This housing sits at the top of a pipe crawler's lift. It closes the camera head's roll drive in from behind and carries a lidar. Datum: the roll axis at the front joint face, y rearward, z up.
- Two arm rails, inner faces 82 apart, pivot at y 80, z 49 on pins with 6 mm shanks. Strut ends and nuts sit inside the lugs, from 34.5 off the middle inward.
- Two links, inner faces 92 apart, pivot at y 16, z 48 on 8 mm shouldered pins with M6 threads. Each pushes with up to 200 N.
- The drive inside reaches 23.5 to each side, 20.8 below the axis, 38 above it and 60.1 back.
- A cable gland, M16 x 1.5, enters from behind at z 41.
- The lamp housing's flat back closes the front. It has four M4 threads, 33 to each side of the axis at z -6 and 27.
- Lidar: 1.25 kg on top, four M4 screws on 65 x 28.
- 10 m of water.
- 200 a year.

The housing has to slide on over a drive that is already wired, so it is a deep cup, open only at the front. It is milled from 6061-T6 and anodised. A fabricated box would add joints to seal.

The cavity is 50 wide, 61 deep and runs from z -22.5 to 50, which clears the drive and leaves room for the gland. The body is 80 wide, 1 clear of each rail. That leaves side walls 15 thick, and they hold the lidar's threads and four long M4 screws that come in from the back. The back wall is 6 thick.

Two lugs, 5.5 thick, reach back to the arm's pivots. For the links, round bosses stand 5 proud. Each has an 8 mm seat 4 deep ahead of its M6 thread, so the pin's shoulder takes the 200 N and not the thread. A groove round the opening takes a 1.5 mm O-ring, squeezed by 23 %.

CAD program (CadQuery, mm):

```python
"""Carrier."""

from math import radians, tan
import cadquery as cq

SIDES = (1, -1)  # the robot's left, then its right; forward is -y
PITCH = {2: 0.4, 2.5: 0.45, 3: 0.5, 4: 0.7, 5: 0.8, 6: 1, 8: 1.25}
CLEARANCE = {2: 2.4, 2.5: 2.9, 3: 3.4, 4: 4.5, 5: 5.5, 6: 6.6, 8: 9}
GROOVE = {2: (2.7, 1.55), 1.5: (2.1, 1.15)}  # O-ring cord: width and depth of its groove
BAY_R = 8.5
ARM_FOOT, LINK_FOOT = (86, 63), (22, 62)
BASE_X = 40
LUG_X = 34.5
LUG_R = 8
RAIL_T = 5
PIN_D = 8
LINK_PIN_SUNK = 4
PIN_HOLE = 6.1
GLAND_D = 16
CARRIER_EAR = (80, 49)
CARRIER_PIVOT = (LINK_FOOT[0] - ARM_FOOT[0] + CARRIER_EAR[0], LINK_FOOT[1] - ARM_FOOT[1] + CARRIER_EAR[1])
CARRIER_L, CARRIER_DEPTH, CARRIER_TOP, CARRIER_BOTTOM, CARRIER_FEED_Z = 67, 61, 57.5, -28, 41
CARRIER_ROOM = (25, -22.5, 50)  # half its width, its bottom and top
CARRIER_SCREWS, CARRIER_FLANGE = [(s * 33, z) for s in SIDES for z in (-6, 27)], 27
PAYLOAD_SCREWS = [(s * 32.5, y) for s in SIDES for y in (30, 58)]  # M4 for a lidar or thermal camera


def turned(*profile):
    """A solid of revolution about z from corners (r, z)."""
    return cq.Workplane("XZ").polyline(profile).close().revolve(360, (0, 0), (0, 1))


def seat(d, depth, lead):
    """A bore with a lead-in."""
    return turned((0, 0), (d / 2 + lead, 0), (d / 2, -lead), (d / 2, -depth), (0, -depth))


def tapped_hole(d, grip):
    """A blind thread for a screw that goes in by grip, with the drilled hole under it."""
    pitch = PITCH[d]
    depth, core = round(grip + 1.6 * pitch, 1), round((d - pitch) / 2, 3)
    end = round(depth + 1.7 * pitch, 1)
    return turned((0, 0), (d / 2, 0), (d / 2, -depth), (core, -depth), (core, -end), (0, -end - core * tan(radians(20))))


def on_sides(tool, x, place):
    """A tool on both faces across x, at (y, z); its z points out of the metal."""
    left = tool.rotate((0, 0, 0), (0, 1, 0), 90).translate((x, *place))
    return left.union(left.mirror("YZ"))


def carrier_room(depth, wider=0.0):
    x, low, high = CARRIER_ROOM
    return (
        cq.Workplane("XZ")
        .center(0, (low + high) / 2)
        .rect(2 * (x + wider), high - low + 2 * wider)
        .extrude(-depth)
        .edges("|Y").edges("<Z").fillet(12 + wider)
        .edges("|Y").edges(">Z").fillet(BAY_R + wider)
    )


ear, r = CARRIER_EAR, CARRIER_TOP - CARRIER_EAR[1]
carrier = (
    cq.Workplane("XZ")
    .polyline([
        (24, CARRIER_BOTTOM), (BASE_X, -10), (BASE_X, CARRIER_TOP),
        (-BASE_X, CARRIER_TOP), (-BASE_X, -10), (-24, CARRIER_BOTTOM),
    ])
    .close()
    .extrude(-CARRIER_L)
    .edges("|Y")
    .filter(lambda e: e.Center().z < 0)
    .fillet(4)
)

lug = (
    cq.Workplane("YZ", origin=(LUG_X, 0, 0))
    .moveTo(CARRIER_L, ear[1] - r)
    .lineTo(ear[0], ear[1] - r)
    .threePointArc((ear[0] + r, ear[1]), (ear[0], CARRIER_TOP))
    .lineTo(CARRIER_L, CARRIER_TOP)
    .close()
    .extrude(BASE_X - LUG_X)
)
boss = cq.Workplane("YZ", origin=(BASE_X, 0, 0)).moveTo(*CARRIER_PIVOT).circle(LUG_R).extrude(RAIL_T)
for part in (lug, boss):
    carrier = carrier.union(part).union(part.mirror("YZ"))

carrier = (
    carrier
    .cut(on_sides(seat(PIN_HOLE, BASE_X - LUG_X, 0.15), BASE_X, ear))
    .cut(on_sides(seat(PIN_D, LINK_PIN_SUNK, 0.3), BASE_X + RAIL_T, CARRIER_PIVOT))  # the pin's shoulder takes the link's load, not its thread
    .cut(on_sides(tapped_hole(6, 9), BASE_X + RAIL_T - LINK_PIN_SUNK, CARRIER_PIVOT))
)

# roll drive
carrier = carrier.cut(carrier_room(CARRIER_DEPTH))

# The groove of an O-ring round the opening
land = 1.2
width, depth = GROOVE[1.5]
carrier = carrier.cut(carrier_room(depth, land + width).cut(carrier_room(depth, land)))

back = cq.Workplane("XZ", origin=(0, CARRIER_L, 0))
carrier = (
    carrier
    .cut(back.pushPoints(CARRIER_SCREWS).circle(8 / 2).extrude(CARRIER_L - CARRIER_FLANGE))
    .cut(cq.Workplane("XZ").pushPoints(CARRIER_SCREWS).circle(CLEARANCE[4] / 2).extrude(-CARRIER_FLANGE))
    .cut(back.moveTo(0, CARRIER_FEED_Z).circle(GLAND_D / 2).extrude(CARRIER_L - CARRIER_DEPTH))  # M16 x 1.5
)
for x, y in PAYLOAD_SCREWS:
    carrier = carrier.cut(tapped_hole(4, 6).translate((x, y, CARRIER_TOP)))

result = carrier
```
